A robot's spring balancer needs a body round its coil springs, which are 167 mm across, and the Ø170 disc that squeezes them; two go on each robot, 1,000 a year. From the pivot axis that crosses the body, the springs rest on an end plate at −296 mm and the disc's top comes up to 63 mm; each end plate has a Ø190 recess 3 mm deep to centre the body, and four M10 tie rods pass 119.5 mm from its axis. A pivot pin with a Ø79.8 steel collar is welded into one side and takes the springs' whole 8.1 kN, which pulls along the body's axis, some two million times.

The pin's weld decides the wall, since it takes 8.1 kN at 97 mm from the axis, or 790 Nm. A 9.5 mm wall gives a ring round the collar with a modulus of about π × 40² × 9.5 = 48,000 mm³: 16 MPa nominal, before local bending of the tube, which leaves room for fatigue.

The tube is S235, bought as 194 × 13 and bored to 175 mm. That cleans up an uneven tube, and leaves 2.5 mm round the disc and 4 mm round the springs. The outside stays as bought and clears the tie rods by 17 mm.

It runs from −296 to 68 mm, 5 mm past the disc's highest place. Each end has a Ø189.8 spigot, 4 mm long, that seats on the recess's floor. The spigots are cut after the pin is welded in, so that its heat can't spoil them.

An 80 mm hole takes the collar through the full wall. A 24 mm hole in the opposite side, 135 mm nearer the springs' end plate, is closed by a plug.

CAD program (build123d, mm):

```python
"""Can tube."""

import math
from collections import namedtuple
from functools import cache
from build123d import *

PITCH = {3: 0.5, 4: 0.7, 6: 1, 8: 1.25, 10: 1.5, 12: 1.75, 16: 2, 20: 2.5}
DRILL_POINT = 118
LEAD_IN = 0.8
SUB = Mode.SUBTRACT
Holes = namedtuple("Holes", "kind side level spots d depth")


def way(side):
    return Vector([(axis == side[-1]) * (-1 if side[0] == "-" else 1) for axis in "XYZ"])


def point(side, level, spot):
    """A spot on a plane square to an axis is (y, z), (x, z) or (x, y)."""
    u, v = spot
    return Vector({"X": (level, u, v), "Y": (u, level, v), "Z": (u, v, level)}[side[-1]])


def facing(side, level, spot=(0, 0)):
    """A place whose z points toward side."""
    return Location(Plane(point(side, level, spot), way("-Y" if side[-1] == "X" else "+X"), way(side)))


def corners(points):
    """Each corner (u, v, size) as its one to three points: a size over 0 is a radius, one under 0 a chamfer."""
    out = []
    for k, p in enumerate(points):
        here, size = Vector(p[:2]), p[2] if len(p) > 2 else 0
        back, on = ((Vector(q[:2]) - here).normalized() for q in (points[k - 1], points[(k + 1) % len(points)]))
        half = math.radians(back.get_angle(on)) / 2
        if size > 0:
            leg = size / math.tan(half)
            out.append([here + back * leg, here + (back + on).normalized() * (size / math.sin(half) - size), here + on * leg])
        else:
            out.append([here - back * size, here - on * size] if size else [here])
    return out


def chain(stops):
    """A sketch through stops of one point, two (a line) or three (an arc), joined by lines."""
    edges = []
    for stop, following in zip(stops, stops[1:] + stops[:1]):
        if len(stop) > 1:
            edges.append((Edge.make_line, Edge.make_three_point_arc)[len(stop) - 2](*stop))
        if (stop[-1] - following[0]).length > 1e-6:
            edges.append(Edge.make_line(stop[-1], following[0]))
    with BuildSketch() as sketch:
        add(Face(Wire(edges)))
    return sketch.sketch


def outline(points):
    return chain(corners(points))


def revolved(profile):
    """A solid about z from corners (radius, height, size)."""
    with BuildPart() as feature:
        revolve(Plane.XZ * outline(profile), Axis.Z)
    return feature.part


def turned(profile, side="+Z", spots=((0, 0),), mode=Mode.ADD, level=0):
    body = revolved(profile)
    with Locations(*(facing(side, level, s) for s in spots)):
        add(body, mode=mode)


def tube(bore, outside, start, end, chamfer=0):
    return [(bore / 2, start, -chamfer * bool(bore)), (outside / 2, start, -chamfer), (outside / 2, end, -chamfer), (bore / 2, end, -chamfer * bool(bore))]


def tap_drill(d):
    return {8: 6.8, 12: 10.2}.get(d, d - PITCH[d])


def hole_profile(kind, d, depth):
    if kind == "groove":
        return tube(*d, -depth, 1)
    if kind == "rim":
        return [(d[0] / 2, 1), *hole_profile("seat", d[1], depth)[1:-1], (d[0] / 2, -depth)]
    if kind == "clip":
        return tube(0, d, -depth, 0)
    r = d / 2
    if kind in ("tap", "dowel", "blind"):
        core, floor = (tap_drill(d) / 2, depth + 3 * PITCH[d]) if kind == "tap" else (r, depth)
        pilot = [(core, -depth), (core, -floor)] * (kind == "tap")
        return [(0, 1), (r, 1), (r, -depth), *pilot, (0, -floor - core / math.tan(math.radians(DRILL_POINT / 2)))]
    if kind == "mouth":
        return [(0, 1), (r + depth + 1, 1), (r - 1, -depth - 1), (0, -depth - 1)]
    if kind == "seat":
        return [(0, 1), (r + LEAD_IN, 1), (r + LEAD_IN, 0), (r, -LEAD_IN), (r, -depth), (0, -depth)]
    return tube(0, d, -depth - (kind in ("drill", "ream", "tap through")), 1)


def drill(*groups):
    for h in groups:
        turned(hole_profile(h.kind, h.d, h.depth), h.side, h.spots, SUB, h.level)


def turned_piece(profile, *holes):
    with BuildPart() as part:
        turned(profile)
        drill(*holes)
    return part.part


CAN_D = 194
CAN_FLOOR = -296
CAN_ROOF = 68
CAN_RECESS = 3
CAN_STOCK_WALL, CAN_BORE, CAN_SPIGOT = 13, 175, (189.8, CAN_RECESS + 1)
TRUNNION_COLLAR = 80
CAN_PIN_HOLE = Holes("recess", "+Y", CAN_D / 2, [(0, 0)], TRUNNION_COLLAR, 21)
CAN_PLUG_HOLE = Holes("drill", "-Y", -CAN_D / 2, [(0, -135)], 24, CAN_STOCK_WALL)


@cache
def make_can_tube():
    bore, r, spigot, length = CAN_BORE / 2, CAN_D / 2, CAN_SPIGOT[0] / 2, CAN_SPIGOT[1]
    return turned_piece([(bore, CAN_FLOOR), (spigot, CAN_FLOOR, -LEAD_IN), (spigot, CAN_FLOOR + length), (r, CAN_FLOOR + length),
                         (r, CAN_ROOF - length), (spigot, CAN_ROOF - length), (spigot, CAN_ROOF, -LEAD_IN), (bore, CAN_ROOF)], CAN_PIN_HOLE, CAN_PLUG_HOLE)


result = make_can_tube()
```
